The back of a robot's elbow housing is open, with two motors and a cable loop standing in it. Close it against dust and knocks. It is removed for service, and the lower arm is close on one side, so it has to come off square to the joint.

The joint is a flat upright rim, about 262 mm wide and 460 high, with a 7 mm wall and a 2 mm soft gasket. On it, measured across from the edge away from the lower arm, at the point where that edge is 264 mm above the elbow axis, and up from that axis, are M5 threads (the edge leans, and lies at 7 at the top and about −20 at the foot) at (17, 352), (10, 229), (4, 126), (−2, −34), (249, 325), (249, 112) and (249, −30).

One motor, 110 mm across, passes the joint at (74, 30) and stands 175 mm out. The other, 76 mm across, passes it at (98, 291) and stands 119 mm out. Both lean 30° toward the lower arm. The cable loop is 13 mm thick and reaches about 175 mm out near (190, 180). Stay within 250 mm of the joint. It carries no load but swings with the arm. 600 a year.

This is a deep, light shell with a lower bulge over the longer motor. The bulge is spare room, as the motor would clear the plain flank by about 11 mm. Folded sheet would need many welded corners, and a sand casting would be heavier. I die-cast it in A380 with a 4.5 mm wall, and accept that 600 a year is few for the die.

The surface is made of flat facets with rounded edges. They all open toward the joint, so the casting leaves its die the same way as the cover leaves the arm.

On the lower arm's side, screws through the full depth would be 160 to 200 mm long. Instead, each of the seven lies in a channel sunk into the outside, open to one side for the key. Its seat is only 8 mm above the joint, so an M5 × 20 is enough.

The soft gasket takes up the rim's unevenness, so the rim stays as cast. Only the seven holes are drilled, then the cover is painted.

CAD program (build123d, mm):

```python
"""Rear cover. Its facets are given in the housing's frame: x backward, y toward the lower arm, z up from the elbow axis. The finished cover lies with the housing's rim on z = 0: x across and y up, as the threads are measured, and z out from the joint."""

import functools
import math
from dataclasses import dataclass
from build123d import *

PITCH = {3: 0.5, 4: 0.7, 5: 0.8, 6: 1, 8: 1.25, 10: 1.5, 12: 1.75, 16: 2}
CLEAR = {3: 3.4, 4: 4.5, 5: 5.5, 6: 6.6, 8: 9, 10: 11, 12: 13.5, 16: 17.5}
SPOT = {3: 7, 4: 9, 5: 11, 6: 12, 8: 16, 10: 22, 12: 26, 16: 34}  # spot faces and counterbores
DRAFT = math.tan(math.radians(2))


def facing(way, x=0.0, y=0.0, z=0.0):
    """The plane through a point that looks along an axis. Sketches read (x, y) on z planes, (x, z) on -y and (y, z) on +x; the opposite planes mirror the second."""
    normal = [0, 0, 0]
    normal["xyz".index(way[1])] = 1 if way[0] == "+" else -1
    return Plane(origin=(x, y, z), x_dir=(0, 1, 0) if way[1] == "x" else (1, 0, 0), z_dir=normal)


def polar(r, angle, about=(0, 0)):
    return about[0] + r * math.cos(math.radians(angle)), about[1] + r * math.sin(math.radians(angle))


def outline(corners, plane=Plane.XY, inset=0.0):
    """A face through anticlockwise corners (u, v, radius), with every side moved in by inset."""
    flat, edges, ends = [Vector(*c[:2]) for c in corners], [], []
    for k, corner in enumerate(corners):
        come, go = (flat[k] - flat[k - 1]).normalized(), (flat[(k + 1) % len(flat)] - flat[k]).normalized()
        turn = math.atan2(come.cross(go).Z, come.dot(go))
        inward = Vector(-(come + go).Y, (come + go).X).normalized()
        tip = flat[k] + inward * (inset / math.cos(turn / 2))
        r = max(corner[2] - math.copysign(1, turn) * inset, min(corner[2], 2)) if len(corner) > 2 and corner[2] else 0
        leg = r * math.tan(abs(turn) / 2)
        ends.append((tip - come * leg, tip + inward * math.copysign(r / math.cos(turn / 2) - r, turn), tip + go * leg))
    for k, (first, middle, last) in enumerate(ends):
        if (last - first).length > 1e-6:
            edges.append(Edge.make_three_point_arc(first, middle, last))
        if (ends[(k + 1) % len(ends)][0] - last).length > 1e-6:
            edges.append(Edge.make_line(last, ends[(k + 1) % len(ends)][0]))
    return plane * Face(Wire(edges))


def lofted(sections, edge=(0, 0)):
    """A body ruled through sections; edge: radii on the rims of its first and last."""
    with BuildPart() as body:
        loft(sections, ruled=True)
        for section, r in zip((sections[0], sections[-1]), edge):
            if r:
                fillet(min(body.faces(), key=lambda f: (f.center() - section.center()).length).edges(), r)
    return body.part


def faceted(facets, r, inset=0.0):
    """A body between flat facets (a point, the way out), each moved in by inset, with every edge rounded."""
    with BuildPart() as body:
        Box(1000, 1000, 1000)
        for at, out in facets:
            split(bisect_by=Plane(at, z_dir=out).offset(-r), keep=Keep.BOTTOM)
        offset(amount=r - inset)
    return body.part


def turned(profile, plane=Plane.XY):
    """A half section of corners (r, w, radius), revolved about the plane's normal."""
    with BuildPart() as body:
        revolve(outline(profile, Plane(plane.origin, plane.x_dir, -plane.y_dir)), Axis(plane.origin, plane.z_dir))
    return body.part


@dataclass
class Holes:
    """Like holes, entering a face. kind: drill, ream or tap; spot: diameter of a spot face, cut down to the face from sunk above it."""

    face: Plane
    at: list
    d: float
    depth: float
    kind: str = "drill"
    through: bool = False
    spot: float = 0
    sunk: float = 0
    pitch: float = 0

    @property
    def lead(self):
        return self.pitch or PITCH[self.d]

    @property
    def drill(self):
        steps = 20 if self.d < 14 else 4  # stock drills to the millimetre
        return {"drill": self.d, "ream": self.d - max(0.15, 1 / steps)}.get(self.kind) or round((self.d - self.lead) * steps) / steps

    @property
    def drilled(self):
        return self.depth + (0 if self.through or self.kind == "drill" else 1 if self.kind == "ream" else 3 * self.lead)

    def places(self, lift=0.0):
        return [self.face.location * Pos(u, v, lift) for u, v in self.at]

    def tools(self):
        full = self.depth if self.kind == "tap" else self.drilled
        profile = [(self.d / 2, -full), (self.d / 2, 0)]
        profile += [(self.spot / 2, 0), (self.spot / 2, self.sunk), (0, self.sunk)] if self.spot else [(0, 0)]
        if self.drilled > full:
            profile = [(self.drill / 2, -self.drilled), (self.drill / 2, -self.depth)] + profile
        hole = turned([(0, -self.drilled - (0 if self.through else 0.3 * self.drill))] + profile)
        return [place * hole for place in self.places()]

    def threads(self):
        return [{"male": False, "d": self.d, "pitch": self.lead, "from": list(a.position), "to": list(b.position)} for a, b in zip(self.places(), self.places(-self.depth)) if self.kind == "tap"]


def bolt_holes(face, at, size, grip, sunk=0):
    return Holes(face, at, CLEAR[size], grip, through=True, spot=SPOT[size] * bool(sunk), sunk=sunk)


def machine(features):
    """Cuts named seats and holes from the piece being built."""
    add([tool for feature in features.values() for tool in feature.tools()], mode=Mode.SUBTRACT)


HOUSING_BACK = 97  # side toward the lower arm
JOINT_SLANT = 30  # the rear cover comes off backward and away from the lower arm
COVER_JOINT = Plane((0, -130, 0), (*polar(1, 90 - JOINT_SLANT), 0), (*polar(1, -JOINT_SLANT), 0))
HOUSING_TOP = 384
SHELL_EDGE = 12
FLANK, BELLY, TAIL = ((0, -133, 204), (0, -20, 1)), ((0, -150, -73), (2, -2, -10)), ((131, 0, -80), (4, 0, -10))  # facets that run on from the housing over the cover
COVER_SCREWS, SCALLOP_WAYS = [(17, 352), (10, 229), (4, 126), (-2, -34), (249, 325), (249, 112), (249, -30)], (180, 180, 180, 180, 0, 0, 0)  # on the joint, and the side to which each one's channel opens
COVER_SEAT, COVER_WALL, GASKET_T = 8, 4.5, 2


def scallops(more, low, high):
    """The channels in which the rear cover's screws lie; wider by more, the bosses round them."""
    return [lofted([outline([(-r, -r, r - 0.5), (40, -r - 4), (40, r + 4), (-r, r, r - 0.5)], Plane(COVER_JOINT.location * Pos(*at, w) * Rot(0, 0, way))) for w in (low, high) for r in [7 + more + w * DRAFT]]) for at, way in zip(COVER_SCREWS, SCALLOP_WAYS)]


HEEL = ((215, -175, 10), (10, -4, -5))
COVER_FACETS = [
    FLANK, BELLY, TAIL, HEEL,
    ((0, -130, HOUSING_TOP), (*polar(DRAFT, -JOINT_SLANT), 1)),
    ((131, HOUSING_BACK, 0), (*polar(1, 88 - JOINT_SLANT), 0)),
    ((202, -125, 378), (10, -2, 4)),
    ((259, -135, 166), (20, -4, 1)),
]
BULGE_FACETS = [  # over the longer motor
    BELLY, HEEL,
    ((0, -165, 204), FLANK[1]),
    ((4, -133, 204), (-11, -21, 1)),  # rises from the joint
    ((4, -133, 206), (3, -8, 13)),  # its top falls toward the back
    ((214, -169, 122), (10, -6, 9)),
    ((232, -172, 70), (10, -4, 0)),
    ((0, -147, -71), (2, -12, -10)),
    ((0, -100, 0), (0, 1, 0)),
    ((-10, 0, 0), (-1, 0, 0)),
]
COVER_CUTS = {"screws": bolt_holes(facing("+z", z=COVER_SEAT), COVER_SCREWS, 5, COVER_SEAT)}
ON_JOINT = COVER_JOINT.location.inverse()  # lays the cover with the joint on z = 0


@functools.cache
def cover_body(inset=0):
    """The cover's skin down to the joint; inset by the wall, the room under it."""
    with BuildPart() as body:
        add(faceted([*COVER_FACETS, (COVER_JOINT.offset(-30).origin, -COVER_JOINT.z_dir)], SHELL_EDGE, inset))
        add(faceted(BULGE_FACETS, 7, inset))
        add(scallops(inset, -10 if inset else COVER_SEAT, 200), mode=Mode.SUBTRACT)
        split(bisect_by=COVER_JOINT)
    return ON_JOINT * body.part


with BuildPart() as cover:
    add(cover_body())
    add(cover_body(COVER_WALL), mode=Mode.SUBTRACT)
    split(bisect_by=Plane.XY.offset(GASKET_T))
    machine(COVER_CUTS)

result = cover.part
```
